- Sets the gap and overtravel of a vacuum interrupter, and guides the top of its moving stem.
- Datum: the top face of the trunnion below it, switch open. The trunnion has a 14.25 mm hole on the stem's axis.
- A stud, M10 × 1.5, comes up through that hole and ends at 15.5 mm. Its 14 mm shank stops 2.5 mm below the datum.
- A bush in the roof, bore 20.04 mm, reaches from 13.7 to 25.3 mm.
- A spring presses the trunnion up against the nut with an estimated 1,120 N. On closing, the nut moves down 6.5 mm and the trunnion 2 mm further.
- A lever also gives the trunnion some side thrust.
- Adjustment: ±2.5 mm, made and locked from above the roof with the switch open.
- Greased at service; 6,000 a year.

Adjusting from above the roof means that the nut must pass through it, so the nut serves as the guide as well. It is a plain cylinder of 19.94 mm, with 0.1 mm of play in the bush, which takes the lever's side thrust off the stem.

Its length follows from what the bore holds. The stud fills 15.5 mm, or 18 mm with the nut set 2.5 mm lower. A 16 mm lock screw on top of the stud then brings the total to 34 mm. That is why the M10 thread runs right through.

The last 7 mm have two flats, 17 mm across. With the switch open they start 1.7 mm above the bush, within a spanner's reach.

The underside bears on the trunnion round its hole: 1,120 N on about 122 mm² is 9 N/mm². C45 takes this, and the trunnion's return blow, without hardening. The nut is turned from bar, tapped and zinc plated.

The model, in CadQuery:

```python
"""Stem nut. Sets gap and wipe from above the roof, and runs in a bush there that takes the bell crank's side thrust."""

import cadquery as cq

RUN = 0.06
EDGE = 0.5
STEM_NUT = (20 - RUN, 34)

d, length = STEM_NUT
NUT_FLATS = (17, 2, length - 7, length)
bore = 10

# The outside of the nut, with a chamfer at each end.
piece = (
    cq.Workplane("XY")
    .circle(d / 2)
    .extrude(length)
    .faces("<Z or >Z")
    .edges()
    .chamfer(EDGE)
)
piece = piece.cut(cq.Workplane("XY").circle(bore / 2).extrude(length))

across, count, z0, z1 = NUT_FLATS
flats = (
    cq.Workplane("XY", origin=(0, 0, z0))
    .polarArray(across / 2 + 20, 0, 360, count)
    .rect(40, 60)
    .extrude(z1 - z0)
)

result = piece.cut(flats)
```
